- Two thin sheet walls form a dinosaur's snout. Just behind this point each wall turns outward by 26.5°, along a crease that is 94 mm deep and 190 mm behind the tip of the nose.
- When somebody leans on the nose with 100 N, the lower edges are squeezed and the walls try to close in. This part keeps them apart.
- Walls: parallel, 1.9 mm thick, inner faces 47.9 mm apart, with one 3.4 mm hole in each on a common axis.
- Load: about 50 N inward on each wall, and the same outward if the nose is lifted.
- Moving parts leave a clear radius of 20 mm round the axis.
- Two a year. It stays in view.

Only a short strut is needed. Each wall carries 50 N at the nose, 190 mm ahead of the crease, on a depth of 94 mm. That gives 101 N in the lower edge, and the 26.5° turn makes 50 N of it act sideways.

A folded sheet bridge would do, but it would hide the works and need more screws. A round bar of 6061, turned to 8 mm and 47.9 mm long, fits between the walls and takes one M3 screw at each end. The threads are 8 mm deep and keep 2.5 mm of metal round them.

The flat ends bear squarely on the sheet, so the strut works in compression without help from the screws. The screws act only when the nose is lifted. Both rims have a 0.4 mm chamfer.

The model, in OpenSCAD:

```openscad
// Snout tie.

$fn = 96;

SHEET = 1.9;
PITCH = 0.5;  // M3
LEAD_IN = 0.4;
SKULL_HALF = 61;
CHEEK_ANGLE = 26.5;
BROW_CREASE = [-96, 56, -81];
CHEEK_CREASE = [-167, 30, -64];
TIE_D = 8;
END_THREAD = 8;  // depth of the M3 thread in a bar's end
eps = 0.01;

// The cheek folds in from the temple at the brow crease, and the snout folds back at the cheek crease.
CHEEK_RUN = BROW_CREASE[0] - CHEEK_CREASE[0];
CHEEK_END = SKULL_HALF - 2 * SHEET + 2 * SHEET / cos(CHEEK_ANGLE) - CHEEK_RUN * tan(CHEEK_ANGLE);
SNOUT_HALF = CHEEK_END - SHEET * (1 - cos(CHEEK_ANGLE));

half = SNOUT_HALF - SHEET;


// A bar along z with chamfered rims.
module round_bar(d, z0, z1, size = LEAD_IN) {
    rotate_extrude()
        polygon([
            [0, z0], [d / 2 - size, z0], [d / 2, z0 + size],
            [d / 2, z1 - size], [d / 2 - size, z1], [0, z1]
        ]);
}

// A tapped hole, with its tapping drill's run-on and point.
module blind_hole(d, depth) {
    core = d - PITCH;
    run_on = depth + 3 * PITCH;
    rotate_extrude()
        polygon([
            [0, eps], [d / 2, eps], [d / 2, -depth], [core / 2, -depth],
            [core / 2, -run_on], [0, -run_on - 0.3 * core]
        ]);
}

difference() {
    round_bar(TIE_D, -half, half);
    for (flip = [0, 180])
        rotate([flip, 0, 0])
            translate([0, 0, half])
                blind_hole(3, END_THREAD);
}
```
